Between a small robot's chest and its left shoulder there is a gap in which a cable and a metal bracket show. A cover must fill it and swing with the bracket, 170° forward and 160° back. Origin at the shoulder's centre; x outward, y back, z up, in mm.

- Bracket: a face at x −41.5, looking outward, with M2 threads at z ±16.5. Its arm leads outward behind y 17, and with its own cover is 30.6 high.
- Chest: a round hole, 53 across, centred on the x axis; the skin is at x −42 at the axis and at the bottom of the hole, and falls back to x −49 at its top. A fixed plate behind the hole has its face at x −47.5.
- Shoulder cap: rolls about the y axis, 15° in and 140° out; its top sweeps a radius of 32.5.
- No gap may open at the chest as it turns.
- 800 a year.

Since it turns in the chest's hole, the body is round: 52 mm across, with 0.5 mm of gap. Its foot reaches x −47, 0.5 mm short of the fixed plate. At the bottom of the hole that is 5 mm inside the skin, but at the top the skin has fallen back to x −49, and by itself would leave a slit about 2 mm wide there at every angle. The foot can't go deeper, so I ask the chest's designer for a rim round the top of the hole, 1.8 mm thick and 53 mm across inside, out to x −44 wherever the skin lies deeper than that. It laps the foot by 3 mm, which closes the slit, and ends 2.5 mm short of the bracket's face, so that the arm swings past it. The chest must have this rim before the collar is made; until then the need for no gap is missed. The model below has only the collar, and doesn't include the rim.

The outer end has to follow the cap. I cut it with a saddle of 33.5 mm radius about the roll axis, 1 mm clear of the cap. At mid-height the collar is thus about 13 mm deep, and at the top it runs out to a rounded horn about 22 mm long that closes the gap beside the cap's peak. Below the axis the saddle leans 6° away.

A notch at the back, from y 16.7 and 32.6 mm high, lets the bracket's arm out. Two posts stand on the bracket's face, with 2 mm under the heads of the M2 screws. The piece is PC-ABS, moulded 1.8 mm thick and painted. It pulls along x, open at its foot.

The part in CadQuery (millimetres):

```python
"""Left shoulder collar."""

import math
import cadquery as cq

DRAFT = 0.6  # of a moulding's rims, posts, windows and bores


def polar(radius, angle):
    return (radius * math.cos(math.radians(angle)), radius * math.sin(math.radians(angle)))


def rise(angle, run=1.0):
    return run * math.tan(math.radians(angle))


SMALL_FLANGE = 3.5
SHOULDER_X = 118
SHOULDER_FACE = 71
ARM_ROLL_FACE = 17
STOP_OUT = 2
SMALL_HUB = 13
SHOULDER_OUT = SHOULDER_X - SHOULDER_FACE - STOP_OUT
COLLAR_SCREW = 16.5
WALL = 1.8
ROOM = 0.3
SKIN_DRAFT, END_DRAFT = 2.5, 1  # of the skin at a seam, and of a closed end; flanks that would be parallel lean so
DEEP = 60
HEAD_POST_D = 7.2
HEAD_HOLE = 4.8
WIDE = {2: 2.4, 2.2: 2.7, 2.5: 2.9}  # clearance holes in plastics, ISO 273 medium
POST_SEAT = 2
CORNER = 0.9  # the radius in a corner between walls


def peg(d, x0, x1, angle, z=0):
    """Along x at height z, and d across at x0; it widens by the angle toward x1."""
    length = x1 - x0
    cone = cq.Solid.makeCone(d / 2, d / 2 + rise(angle, length), length, cq.Vector(x0, 0, z), cq.Vector(1, 0, 0))
    return cq.Workplane(obj=cone)


COLLAR_R = 26
CAP_PEAK = 32.5
SADDLE_R, SADDLE_LEAN = CAP_PEAK + 1, 6  # the collar's face follows the cap above the axis, and leans away below it
COLLAR_FOOT = SHOULDER_FACE - SHOULDER_X
STRAP_HALF = SMALL_HUB + 2.3  # the back cover's half height, over the bracket


def shape(less):
    """The collar's outside, or with less its room."""
    r = SADDLE_R + less
    touch = 180 - SADDLE_LEAN
    x, z = polar(r, touch)
    dx, dz = polar(DEEP, touch + 90)
    saddle = (
        cq.Workplane("XZ")
        .moveTo(0, r)
        .threePointArc(polar(r, (90 + touch) / 2), (x, z))
        .lineTo(x + dx, z + dz)
        .lineTo(5, z + dz)
        .lineTo(5, r)
        .close()
        .extrude(DEEP, both=True)
    )
    return (
        peg(2 * (COLLAR_R - less), COLLAR_FOOT - less / 4, 0, -SKIN_DRAFT if less else -END_DRAFT)
        .cut(saddle)
        .faces("%CONE")
        .edges()
        .filter(lambda e: e.BoundingBox().xmin > COLLAR_FOOT + 1)
        .fillet(CORNER + WALL - less)
    )


def make_shoulder_collar():
    """It turns with the bracket in the torso's side, and hides the cable there."""
    seat = SMALL_FLANGE - SHOULDER_OUT
    head = 4.2
    outside, room = shape(0), shape(WALL)

    # posts and recesses for the screws that hold it down
    for z in (-COLLAR_SCREW, COLLAR_SCREW):
        room = room.cut(peg(head + HEAD_POST_D - HEAD_HOLE, seat, seat + DEEP, DRAFT, z))
        outside = outside.cut(peg(head, seat + POST_SEAT, seat + DEEP, DRAFT, z))
    pins = (
        cq.Workplane("YZ", origin=(seat - 0.2, 0, 0))
        .pushPoints([(0, -COLLAR_SCREW), (0, COLLAR_SCREW)])
        .circle(WIDE[2] / 2)
        .extrude(POST_SEAT + 0.2)
    )

    # the notch for the strap, drawn at its wide end
    length = 1 - COLLAR_FOOT
    flare = rise(DRAFT, length)
    y0, y1 = ARM_ROLL_FACE - ROOM, DEEP
    notch = (
        cq.Workplane("ZY")
        .center(0, (y0 + y1) / 2)
        .rect(2 * (STRAP_HALF + 1 + flare), y1 - y0 + 2 * flare)
        .extrude(length, taper=DRAFT)
    )

    return outside.cut(notch).cut(room).cut(pins)


result = make_shoulder_collar()
```
